- A drone's ground hose is strapped to a 10 mm round bar. This part keeps it from sliding along the bar and chafing on the rail at the bar's end.
- The rail's flat face is square to the bar; the part stands against it.
- In front of the bar, 21 mm from its axis, is a plastic tank.
- The hose pulls with up to 120 N, mostly down, but sideways when the drone drifts.
- It must be removable, so that the bar can be taken out.
- Water, grit and detergent; 600 a year.

Sideways pull should end in the rail, not in a screw. The guide therefore stands with its flat hub against the rail's face, and a hose that pushes outward only presses it there. A single M4 set screw in the hub keeps it from drifting inward and lets it come off the bar.

The bore is 10.2 mm for the 10 mm bar. The hub is 20 mm thick, which gives the set screw 4.9 mm of thread. From there a cone opens to a 38 mm rim, high enough to stop a strapped hose, and still 2 mm clear of the tank. The hose rubs on the rim's outer edge, where a 1 mm chamfer would leave two corners that wear the hose. This edge is therefore rounded to a radius of 3 mm, which leaves 1 mm of the 4 mm wide rim straight.

The whole part is 16 mm long. It is round apart from one tapped hole, so it is turned from 6061-T6 bar and anodised against grit and detergent.

The model, in OpenSCAD:

```openscad
// Hose guide.

$fn = 96;

ANCHOR_D = 10;
GUIDE_D = 38;
GUIDE_HUB = 20;
GUIDE_L = 16;
GUIDE_EDGE = 3;

GUIDE_SCREW_Z = 4;

r = GUIDE_D / 2;
hole = (ANCHOR_D + 0.2) / 2;

// Points of a quarter circle, from +x to +y.
function quarter(centre, radius, steps = 24) =
    [for (i = [0:steps]) centre + radius * [cos(90 * i / steps), sin(90 * i / steps)]];

difference() {
    rotate_extrude()
        polygon(concat(
            [[hole, 0], [GUIDE_HUB / 2, 0], [GUIDE_HUB / 2, 7.5], [r, GUIDE_L - 4]],
            quarter([r - GUIDE_EDGE, GUIDE_L - GUIDE_EDGE], GUIDE_EDGE),  // the hose rubs here
            [[hole, GUIDE_L]]
        ));

    translate([0, 0, GUIDE_SCREW_Z])
        rotate([-90, 0, 0])
            cylinder(d = 4, h = GUIDE_HUB);
}
```
